This side plate of a robot's upper arm takes up to 40 N m from a shoulder hub and carries the elbow, 260 mm along, where a flanged 26 mm bearing brings 0.9 kN. From the shoulder, along the arm and toward its back: the hub, on the inner face, has a 25 mm pilot, four M5 threads on a 44 mm circle at 45° and two 4 mm dowels on that circle on the centre line, 5 mm proud; cross plates have M3 threads at 79, 137, 195 / -6 and at 49, 75, 101, 153, 179, 205 / 58, with 3 mm dowels at 88 and 192 / 58, 3.5 mm proud. A fixed frame passes 8 mm outside the inner face, and its 16 mm stop, 54 mm from the shoulder at 171° from forward level, must catch the arm at -22° and 82° with 0.8 kN. Yearly need: 200.

Shoulder and elbow bores decide the arm's geometry, so both are milled in one set-up with the dowel holes, from 6 mm 6061 plate.

Six millimetres leaves 2 mm to the fixed frame. The hub's M5 screws are therefore countersunk from outside and lie flush.

The 25 mm bore alone centres the hub. The dowels enter radial slots, 4.02 mm wide, which carry torque without fighting the bore. Each takes 40 / 0.044 = 0.9 kN, or 49 MPa over the 4 x 4.6 mm behind its chamfer.

The elbow bore is 0.01 mm under the bearing for a light press, with the bearing's flange on the inner face.

Around the shoulder the outline is shaped by the stop. A lug meets it with the arm at -22°, and the square heel of the back edge meets it at 82°.

Two windows of 84 x 34 mm take weight from the middle, where bending stress is least. Blind 3 mm holes, 4 mm deep, receive the cross plates' dowels.

The part in CadQuery (millimetres):

```python
"""Left upper plate. Driven by the shoulder's hub, which is screwed and dowelled to its inner face, on top."""

import math
import cadquery as cq


def polar(radius, angle, centre=(0, 0)):
    return (centre[0] + radius * math.cos(math.radians(angle)), centre[1] + radius * math.sin(math.radians(angle)))


def circle_of(diameter, count, first=0):
    return [polar(diameter / 2, first + 360 * k / count) for k in range(count)]


CLEARANCE = {3: 3.4, 4: 4.5, 5: 5.5, 6: 6.6}
COUNTERSINK = {4: 9.0, 5: 11.2}  # ISO 10642
DOWEL_D = 4
DOWEL_SLOT = (5, DOWEL_D + 0.02)  # length and width of a dowel's milled slot
REAM_STOCK, REAM_SHORT = 0.2, 0.6  # the drill is so much smaller than a reamer, and goes so much deeper in a blind hole
LEAD_IN = 0.4
PRESS = 0.01  # a bearing ring's interference; it is bedded in retaining compound as well
LINK = 260  # shoulder to elbow, elbow to wrist, and each rod
UPPER_LIMITS = (-20, 80)  # above level
OVERRUN = 2  # degrees from a limit to its stop
UPPER_STOPS = (UPPER_LIMITS[0] - OVERRUN, UPPER_LIMITS[1] + OVERRUN)
STOP_SLEEVE = (16, 8)
STOP_R = STOP_SLEEVE[0] / 2
CHEEK_STOP_AT, CHEEK_STOP_ANGLE = 54, 171
LUG_ANGLE, LUG_REACH, LUG_CORNER = CHEEK_STOP_ANGLE - UPPER_STOPS[0], 59, 3
UPPER_HEEL = polar(CHEEK_STOP_AT, CHEEK_STOP_ANGLE - UPPER_STOPS[1])[0] + STOP_R
HUB_PILOT = 25
HUB_CIRCLE = 44
HUB_DOWEL_ANGLE = 135
SHOULDER_TURN = 45
PLATE_HUB_HOLES = circle_of(HUB_CIRCLE, 4, SHOULDER_TURN)
PLATE_DOWELS = circle_of(HUB_CIRCLE, 2, SHOULDER_TURN + HUB_DOWEL_ANGLE)
CORNER_R = 5
PLATE_T = 6
UPPER_FRONT, UPPER_BACK, UPPER_ROUND, ROUND_OFFSET = -9, 61, 37, 8
UPPER_CORNER = 240
UPPER_WINDOWS = [(89, 26.5), (192, 26.5)]
WINDOW = (84, 34)
ARM_MIDDLE = 127
TIE_AT = 52
TIE_PITCH = 26
TIE_MIDDLES = [ARM_MIDDLE - TIE_AT, ARM_MIDDLE + TIE_AT]
TIE_SCREWS = [u + way * TIE_PITCH for u in TIE_MIDDLES for way in (-1, 1)]
TIE_DOWEL, TIE_DOWEL_AT, TIE_DOWEL_DEPTHS = (3, 10), 13, (8, 4)  # depths in the tie and in the side plate
UPPER_DOWELS = [(u + TIE_DOWEL_AT, UPPER_BACK - PLATE_T / 2) for u in TIE_MIDDLES]
WEB_AT = 137
WEB_PITCH = 58
WEB_HOLES = [(WEB_AT + k * WEB_PITCH, UPPER_FRONT + PLATE_T / 2) for k in (-1, 0, 1)]
UPPER_HOLES = [*WEB_HOLES, *[(u, UPPER_BACK - PLATE_T / 2) for u in TIE_SCREWS + TIE_MIDDLES]]
PIVOT_BEARING = (10, 26, 8)


def reamed(work, points, diameter, depth):
    """A blind reamed hole in a face; its drill goes a little deeper."""
    return (
        work.pushPoints(points).hole(diameter, depth)
        .pushPoints(points).hole(round(diameter - REAM_STOCK, 1), depth + REAM_SHORT)
    )


def seat(work, point, diameter):
    """A fitting bore with its lead-in."""
    return work.pushPoints([point]).cskHole(diameter, diameter + 2 * LEAD_IN, 90)


def upright_at(points):
    """Picks the upright edges that stand on these points."""
    return lambda e: any(math.hypot(e.Center().x - x, e.Center().y - y) < 0.01 for x, y in points)


def upper_blank():
    """Heel and lug meet the fixed frame's stop"""
    root, front = polar(STOP_R, LUG_ANGLE + 90), ROUND_OFFSET - UPPER_ROUND
    tip = polar(LUG_REACH, LUG_ANGLE, root)
    toe = (tip[0], front)
    heel = (UPPER_HEEL, UPPER_BACK)
    slope_top = (UPPER_CORNER, UPPER_BACK)

    # where the straight edges run into the rounds about shoulder and elbow
    half = math.sqrt(UPPER_ROUND**2 - (UPPER_FRONT - ROUND_OFFSET) ** 2)
    front_near, front_far = (half, UPPER_FRONT), (LINK - half, UPPER_FRONT)
    rise = UPPER_CORNER + UPPER_BACK - LINK - ROUND_OFFSET
    across = (rise - math.sqrt(2 * UPPER_ROUND**2 - rise**2)) / 2
    slope_foot = (LINK + across, ROUND_OFFSET + rise - across)
    heel_foot = (UPPER_HEEL, ROUND_OFFSET + math.sqrt(UPPER_ROUND**2 - UPPER_HEEL**2))
    along, aside = polar(ROUND_OFFSET, 90 - LUG_ANGLE)
    lug_foot = polar(along + math.sqrt(UPPER_ROUND**2 - (STOP_R - aside * -1 if False else STOP_R - ROUND_OFFSET * math.cos(math.radians(LUG_ANGLE))) ** 2), LUG_ANGLE, root)

    return (
        cq.Workplane("XY")
        .moveTo(0, front)
        .threePointArc(polar(UPPER_ROUND, -60, (0, ROUND_OFFSET)), front_near)
        .lineTo(*front_far)
        .threePointArc((LINK + UPPER_ROUND, ROUND_OFFSET), slope_foot)
        .lineTo(*slope_top)
        .lineTo(*heel)
        .lineTo(*heel_foot)
        .threePointArc((-UPPER_ROUND, ROUND_OFFSET), lug_foot)
        .lineTo(*tip)
        .lineTo(*toe)
        .close()
        .extrude(PLATE_T)
        .edges("|Z").filter(upright_at([tip, toe, heel])).fillet(LUG_CORNER)
        .edges("|Z").filter(upright_at([front_near, front_far, slope_foot, slope_top, heel_foot, lug_foot])).fillet(CORNER_R + 1)
    )


plate = (
    upper_blank()
    .faces(">Z").workplane(origin=(0, 0, PLATE_T))
    .pushPoints(UPPER_WINDOWS).slot2D(*WINDOW).cutThruAll()
    .pushPoints(UPPER_HOLES).hole(CLEARANCE[3])
)
plate = seat(plate, (0, 0), HUB_PILOT)
plate = seat(plate, (LINK, 0), PIVOT_BEARING[1] - PRESS)

# Radial, for the hub's dowels; the seat alone centres the hub
plate = plate.pushPoints(PLATE_DOWELS).slot2D(*DOWEL_SLOT, angle=SHOULDER_TURN + HUB_DOWEL_ANGLE).cutThruAll()
plate = reamed(plate, UPPER_DOWELS, TIE_DOWEL[0], TIE_DOWEL_DEPTHS[1])

plate = (
    plate.faces("<Z").workplane(origin=(0, 0, 0))
    .pushPoints([(x, -y) for x, y in PLATE_HUB_HOLES])
    .cskHole(CLEARANCE[5], COUNTERSINK[5], 90)
)

result = plate
```
